- Couples an exchangeable robot hand to the arm's tool flange; two a robot, 400 a year.
- Datum: the flange face; z toward the hand, mm.
- Flange to ISO 9409-1-31.5-4-M5: recess 20 H7, four M5 threads on a 31.5 circle at 45°, a 5 mm pin on that circle at 0°.
- Hand: a round nylon stub, 42.6 across, reaches down to z 7. The hand's body starts above z 15. Four pilot holes for 2.9 mm tapping screws run radially into the stub at z 11, at 45°, 135°, 225° and 315°.
- The hand must come off without opening it.
- Load: 3.5 kg centred at z 51, 19 mm off the axis, in any direction. Indoors.

Everything here is round, so the adapter is a turned cup in 6061-T6, then drilled on the mill and cross-drilled in a jig.

Below, a spigot 3 mm long centres it in the flange recess, and a hole 0.1 mm over the pin sets its angle. The floor is 3 mm thick. An M5 × 10 button screw has a head 2.75 mm high, which ends at z 5.75, 1.25 mm short of the stub. It keeps 7 mm of thread in the flange.

The cup is 48 mm outside and 43 mm inside, up to z 15. The stub slides in with 0.4 mm of play, and the inner wall clears the screw heads by 1 mm.

Four radial screws hold the hand and can be reached from outside. The payload's moment at their level is at most 34 N × √(40² + 19²) mm = 1.5 N m, about 35 N across the stub.

CAD program (build123d, mm):

```python
"""Hand adapter. The flange face lies on z = 92; z = 0 is the wrist's centre."""

import math
from dataclasses import dataclass, replace
from build123d import *

BUTTON = "ISO7380"
SUNK = "ISO10642"
TAPPING = "TAPPING"
PITCH = {2.5: 0.45, 3: 0.5, 4: 0.7, 5: 0.8, 6: 1, 8: 1.25, 10: 1.5}
CLEARANCE = {2.2: 2.6, 2.5: 2.9, 2.9: 3.4, 3: 3.4, 4: 4.5, 5: 5.5, 6: 6.6, 8: 9, 10: 11}
CAP_HEAD = {2.2: 4.2, 2.5: 4.5, 2.9: 5.5, 3: 5.5, 4: 7, 5: 8.5, 6: 10, 8: 13, 10: 16}
LEAD_IN = 0.4  # chamfer on every seat, spigot and shaft end
SLIP = 0.04  # play of a pilot, and the gap of a bonded seat, on the diameter
CUT = Mode.SUBTRACT
Z = Vector(0, 0, 1)


def facing(way, *points):
    """Frames at the points, with z along the way."""
    return tuple(Plane(Vector(p), z_dir=way).location for p in points)


def circle(d, count, start=0):
    return [(d / 2 * math.cos(a), d / 2 * math.sin(a)) for a in (math.radians(start + 360 * k / count) for k in range(count))]


def level(spots, z, way=Z):
    return facing(way, *((x, y, z) for x, y in spots))


def radial(r, z, angles):
    return tuple(Rot(0, 0, a) * Pos(r, 0, z) * Rot(0, 90, 0) for a in angles)


@dataclass(frozen=True)
class Screws:
    """One pattern of screws. Each seat lies under a head, with z out of the work; room is the depth of the counterbore."""
    kind: str
    d: float
    length: float
    seats: tuple
    room: float = 0

    def at(self, *places):
        return replace(self, seats=tuple(place * seat for place in places for seat in self.seats))

    def seen_from(self, place):
        return self.at(place.inverse())

    def threads(self, grip):
        """The tapped holes of a bought unit that lies grip under the heads."""
        return [{"male": False, "d": self.d, "pitch": PITCH[self.d], "from": (s * Pos(0, 0, -grip)).position, "to": (s * Pos(0, 0, -self.length - 2 * PITCH[self.d])).position} for s in self.seats]


FLANGE_Z = 92
ISO_CIRCLE, ISO_RECESS, ISO_PIN = 31.5, 20, 5  # ISO 9409-1-31.5-4-M5
ADAPTER_D = 48
ADAPTER_T = 3
PALM_Z = 107
ADAPTER_SCREWS = Screws(BUTTON, 5, 10, level(circle(ISO_CIRCLE, 4, 45), FLANGE_Z + ADAPTER_T))
FLANGE_PIN = level([(ISO_CIRCLE / 2, 0)], FLANGE_Z + ADAPTER_T)
STUB_SCREWS = Screws(TAPPING, 2.9, 9.5, radial(ADAPTER_D / 2, PALM_Z - 4, (45, 135, 225, 315)))


def outline(points, plane=Plane.XY, radius=0):
    with BuildSketch(plane) as sketch:
        with BuildLine():
            Polyline(*points, close=True)
        make_face()
        if radius:
            fillet(sketch.vertices(), radius)
    return sketch.sketch


def turned(points, mode=Mode.ADD):
    """Revolves a profile of (diameter, z) about z. A third number chamfers that corner."""
    spots, profile = [Vector(p[0] / 2, p[1]) for p in points], []
    for k, (p, spot) in enumerate(zip(points, spots)):
        beside = spots[k - 1], spots[(k + 1) % len(spots)]
        profile += [spot + (other - spot).normalized() * p[2] for other in beside] if len(p) > 2 else [spot]
    revolve(outline(profile, Plane.XZ), Axis.Z, mode=mode)


def holes(seats, d, depth, above=0):
    with Locations(*(seat * Pos(0, 0, (above - depth) / 2) for seat in seats)):
        Cylinder(d / 2, depth + above, mode=CUT)


def clearance_holes(*patterns):
    for p in patterns:
        holes(p.seats, CLEARANCE[p.d], p.length)
        if p.kind == SUNK:
            with Locations(*(seat * Pos(0, 0, 1) for seat in p.seats)):
                Cone(p.d / 2, 1.12 * p.d + 1, 0.62 * p.d + 1, align=(Align.CENTER, Align.CENTER, Align.MAX), mode=CUT)
        elif p.room:
            holes(p.seats, math.floor(CAP_HEAD[p.d] + 1), 0, p.room)


with BuildPart() as adapter:
    turned([(14, FLANGE_Z - 3), (ISO_RECESS - SLIP, FLANGE_Z - 3, LEAD_IN), (ISO_RECESS - SLIP, FLANGE_Z), (ADAPTER_D, FLANGE_Z), (ADAPTER_D, PALM_Z, LEAD_IN),
            (ADAPTER_D - 5, PALM_Z, LEAD_IN), (ADAPTER_D - 5, FLANGE_Z + ADAPTER_T), (14, FLANGE_Z + ADAPTER_T)])
    clearance_holes(ADAPTER_SCREWS, STUB_SCREWS)
    holes(FLANGE_PIN, ISO_PIN + 0.1, ADAPTER_T)

result = adapter.part
```
